At the tip of a robot's flat swinging arm, this gear turns the side brush below it. Datum: the lower face of the arm's bush, on the brush's axis; z up.

- Bronze bush: 7 mm bore, z = 0 to 3. Upper bore in the arm's roof: 5.5 mm, z = 13.7 to 15.5.
- Driving pinion: 15 teeth, module 0.5, 20 degrees, +0.3 shift, z = 3.3 to 6.9, 16 mm from the axis. Reduction 49:15.
- Above it, from z = 6.9 to 9.9, the pinion's own large gear comes within 3.45 mm of the axis.
- Brush hub: a 4.85 mm square socket, z = -4 to -1, held by a 2.2 mm tapping screw from below. The owner replaces it.
- Torque 0.05 N m, 0.2 when jammed; 250 rpm.
- Grit and hair reach the underside. A felt ring on the hub, 7 mm bore, z = -1 to 0, shields the bush.
- 300,000 a year.

The arm is too flat for a separate shaft, gear and coupling, so one acetal moulding is all three. Acetal runs well in bronze and needs no second material.

The gear has 49 teeth shifted in by 0.3, and is 3 mm wide from z = 3.5 to 6.5. That leaves 0.5 mm to the bush and 0.4 mm to the gear above. Jammed, its teeth take 0.2 / 0.01225 = 16 N.

The lower journal is 6.9 mm across and carries most of the brush's side load. It runs on 1 mm below the bush, through the felt ring. The upper one starts at only 5.4 mm, because the neighbouring gear passes 3.45 mm from the axis; 0.75 mm remains between them.

Below, a 4.8 mm square with rounded corners drives the hub, and a 1.7 mm pilot takes its screw, so the screw carries no torque. The upper shaft is cored to 2.4 mm and the gear's face is recessed by 1 mm, to keep sections even and the teeth true.

The part in CadQuery (millimetres):

```python
"""Brush gear. The large gear over the brush, with its shaft and the square that turns the hub.

Here z runs up from the floor; the lower face of the arm's bush, the brief's z = 0, is at z = 9.
"""

import math
import cadquery as cq


def cos(a):
    return math.cos(math.radians(a))


def sin(a):
    return math.sin(math.radians(a))


def tan(a):
    return math.tan(math.radians(a))


def polar(r, angle):
    return (r * cos(angle), r * sin(angle))


FINE_DRAFT = 0.55
SMALL_PILOT = 1.7
SHIFT = 0.3
GEAR = 49
LIGHT = 0.5
ARM_TOP = 24.5
BRUSH_LEVEL, BRUSH_STEP = 22.3, 3.4


def ring(profile):
    """A profile of (radius, z) points revolved about z."""
    return cq.Workplane("XZ").polyline(profile).close().revolve(360, (0, 0), (0, 1))


def drafted(d, z0, z1):
    """A round of diameter d at z0, drawn out to z1 and narrowing by the draft."""
    r = d / 2
    return ring([(0, z0), (r, z0), (r - abs(z1 - z0) * tan(FINE_DRAFT), z1), (0, z1)])


def flank(module, count, shift, play):
    """Points (radius, angle from the tooth's middle) up one flank of a tooth."""
    pitch = module * count / 2
    base, root, tip = pitch * cos(20), pitch - module * (1.25 - shift), pitch + module * (0.9 + shift)

    def involute(r):
        return math.tan(math.acos(base / r)) - math.acos(base / r)

    def half(r):
        thickness = module * (math.pi / 2 + 2 * shift * tan(20)) - play
        return math.degrees(thickness / (2 * pitch) + involute(pitch) - involute(r))

    low = max(base, root)
    middle = 0.6 * low + 0.4 * tip
    return [(root, half(low)), (middle, half(middle)), (tip, half(tip))]


def gear(module, count, z0, z1, shift=0, play=0.06):
    """A spur gear with a tooth on +x."""
    (root, a), (middle, b), (tip, c) = flank(module, count, shift, play)
    step = 360 / count
    outline = cq.Workplane("XY", origin=(0, 0, z0)).moveTo(*polar(root, a - step))
    for k in range(count):
        mid = k * step
        outline = (
            outline.lineTo(*polar(root, mid - a))
            .threePointArc(polar(middle, mid - b), polar(tip, mid - c))
            .lineTo(*polar(tip, mid + c))
            .threePointArc(polar(middle, mid + b), polar(root, mid + a))
        )
    return outline.close().extrude(z1 - z0)


def dish(outer, inner, z0, z1):
    """A ring-shaped recess that keeps a gear's web and rim even."""
    return ring([(inner / 2, z0), (outer / 2, z0), (outer / 2 - 0.3, z1), (inner / 2 + 0.3, z1)])


top = BRUSH_LEVEL - 2 * BRUSH_STEP

shaft = cq.Workplane("XY", origin=(0, 0, 8)).circle(6.9 / 2).extrude(top - 3 - 8)
square = cq.Workplane("XY", origin=(0, 0, 5)).rect(4.8, 4.8).extrude(3).edges("|Z").fillet(0.5)
pilot = cq.Workplane("XY", origin=(0, 0, 5)).circle(SMALL_PILOT / 2).extrude(12 - 5)

result = (
    gear(LIGHT, GEAR, top - 3, top, -SHIFT)
    .cut(dish(20, 9, top, top - 1))
    .union(drafted(5.4, top, ARM_TOP - 0.4))
    .union(shaft)
    .union(square)
    .cut(pilot)
    .cut(drafted(2.4, ARM_TOP - 0.4, 13.5))
)
```
